Body of a 40,000 rpm machining spindle. Distances run from its front end toward the motor.

- Machine: 40 mm split clamp, 20 mm wide, centred near 39.5
- Motor: face at 76.8; behind it a 30 mm register bore 9.5 deep, M28 × 1 from 11, recess 20 deep. A 3 mm thick spanner tightens the joint.
- Front bearings: 30 mm outside, 10.5 to 24.5, then a 3 mm flange that needs a stop at 27.5
- Behind the flange: 27.95 mm sleeve to 51.4, thrust ring to 54.5
- Rear bearings: 28 mm outside, 54.5 to 68.5, must slide
- Cover: M34 × 1, 0.8 to 5.5, then a 29.98 mm pilot with air holes at 7.1
- Rotating nut, 19 mm, 68.5 to 78.5
- Dry air from the motor must reach the cover's holes without crossing the bearings, through at least 26 mm²
- Loads: 257 N radial in front, 157 N behind, 150 N thrust
- Flood coolant; 1,500 a year

The bores step down from the front: 30.002 mm for the fixed bearings, 28.4 for the sleeve, 28.006 for the sliding ones. Both seats can then be ground from one end, which keeps them in line. Coolant and a ground clamping diameter call for hardened 420 stainless, turned and then ground.

Air goes through six 2.5 mm holes in the wall, 29 mm² together, on a 35 mm circle. That leaves 1.25 mm of steel outside them and 1.25 mm to the front seat. They are gun-drilled 70 mm deep from the rear shoulder and tapped M3 there for plugs. Two 36 mm ring chambers join them, one behind the rear seat and one behind the cover thread.

The spanner flats, 36 mm across, lie between holes. A hole in line with a flat would break through it; as placed, the nearest keeps 1.6 mm of wall.

The model, in build123d:

```python
"""Housing."""

from math import cos, radians, sin, tan
from build123d import *

EDGE, CHAMFER, ROOT_R = 0.2, 0.5, 0.5
THREAD_LEAD = 0.7  # chamfer at the ends of the register and the motor thread
RELIEF_W = 2
UNDERCUT_W, UNDERCUT = 1.2, 0.25  # grinding relief at a shoulder
DRILL_POINT = tan(radians(20)) / 2  # height of a 140 degree point, in diameters
FRONT_D = 30
REAR_D = 28
BEARING_W = 7
PAIR_W = 2 * BEARING_W
FRONT_SEAT, REAR_SEAT = FRONT_D + 0.002, REAR_D + 0.006  # the rear outer rings slide
BODY_D, BODY_L = 40, 76.8
REGISTER_D, REGISTER_L = 30, 9.2  # centres the motor
MOTOR_THREAD, SPIGOT_L = 28, 18  # M28 x 1
REGISTER_END, HOUSING_L = BODY_L + REGISTER_L, BODY_L + SPIGOT_L
BODY_AF, NOTCH_Z, NOTCH_W, NOTCH_FLANK = 36, 39.5, 3.6, 30  # for a flat spanner 3 thick
COVER_THREAD, SEAT_Z = 34, 8  # M34 x 1, then the front seat
FRONT_Z = 10.5
FLANGE_T = 3  # the flange behind the front bearings
SHOULDER_Z = FRONT_Z + PAIR_W + FLANGE_T
SPRING_ROOM_D, REAR_SEAT_Z = 28.4, 48
CHAMBER_D, CHAMBER_Z, CHAMBER_END = 36, 69.5, 73.5  # air chamber behind the rear seat; the thread relief is its twin
PORT_D = 22  # air inlet
AIRWAY_D, AIRWAY_CIRCLE, AIRWAYS = 2.5, 35, range(30, 360, 60)  # in the wall from chamber to relief, 29 mm2
AIRWAY_Z = SEAT_Z - 1.2
PLUG_D = 3
PLUG_TAP = 4.5


def section(*corners):
    """The half section of a round piece, from (diameter, z) corners."""
    with BuildSketch(Plane.XZ) as sketch:
        with BuildLine():
            Polyline([(d / 2, z) for d, z in corners], close=True)
        make_face()
    return sketch.sketch


def land(d, start, end, front=0, back=0):
    """The corners of one diameter with its chamfers; negative chamfers open a bore."""
    first = [(d - 2 * front, start), (d, start + abs(front))] if front else [(d, start)]
    last = [(d, end - abs(back)), (d - 2 * back, end)] if back else [(d, end)]
    return first + last


def to_axis(corners):
    """The half section between an outline and the axis."""
    return section((0, corners[0][1]), *corners, (0, corners[-1][1]))


def polar(r, angle):
    return round(r * cos(radians(angle)), 6), round(r * sin(radians(angle)), 6)


def drilled(d, depth, tap=None, tap_depth=0):
    """A hole from z = 0 downward, with the drill's point."""
    mouth = land(tap, 0, -tap_depth) if tap else []
    with BuildPart() as hole:
        revolve(section((0, 0), *mouth, *land(d, -tap_depth, -depth), (0, -depth - d * DRILL_POINT)), Axis.Z)
    return hole.part


airway = drilled(AIRWAY_D, BODY_L - AIRWAY_Z, PLUG_D, PLUG_TAP)
with BuildPart() as housing:
    revolve(to_axis(land(BODY_D, 0, BODY_L, CHAMFER, CHAMFER)
                    + land(REGISTER_D - 2 * UNDERCUT, BODY_L, BODY_L + UNDERCUT_W)
                    + land(REGISTER_D, BODY_L + UNDERCUT_W, REGISTER_END, back=THREAD_LEAD)
                    + land(MOTOR_THREAD, REGISTER_END, HOUSING_L, back=THREAD_LEAD)), Axis.Z)
    revolve(to_axis(land(COVER_THREAD, 0, SEAT_Z - RELIEF_W, front=-EDGE)
                    + land(CHAMBER_D, SEAT_Z - RELIEF_W, SEAT_Z)
                    + land(FRONT_SEAT, SEAT_Z, SHOULDER_Z - UNDERCUT_W, front=-CHAMFER)
                    + land(FRONT_D + 2 * UNDERCUT, SHOULDER_Z - UNDERCUT_W, SHOULDER_Z)
                    + land(SPRING_ROOM_D, SHOULDER_Z, REAR_SEAT_Z - CHAMFER)
                    + land(REAR_SEAT, REAR_SEAT_Z, CHAMBER_Z)
                    + land(CHAMBER_D, CHAMBER_Z, CHAMBER_END)
                    + land(PORT_D, CHAMBER_END, HOUSING_L, back=-CHAMFER)), Axis.Z, mode=Mode.SUBTRACT)
    with Locations([(*polar(AIRWAY_CIRCLE / 2, angle), BODY_L) for angle in AIRWAYS]):
        add(airway, mode=Mode.SUBTRACT)
    depth = BODY_D - BODY_AF
    with BuildSketch(Plane.XZ) as notches:  # for a spanner
        with Locations((0, NOTCH_Z)), PolarLocations(BODY_D / 2, 2):
            Trapezoid(NOTCH_W + 2 * depth * tan(radians(NOTCH_FLANK)), depth, 90 - NOTCH_FLANK, rotation=90)
        fillet(notches.vertices(), ROOT_R)
    extrude(amount=BODY_D / 2, both=True, mode=Mode.SUBTRACT)

result = housing.part
```
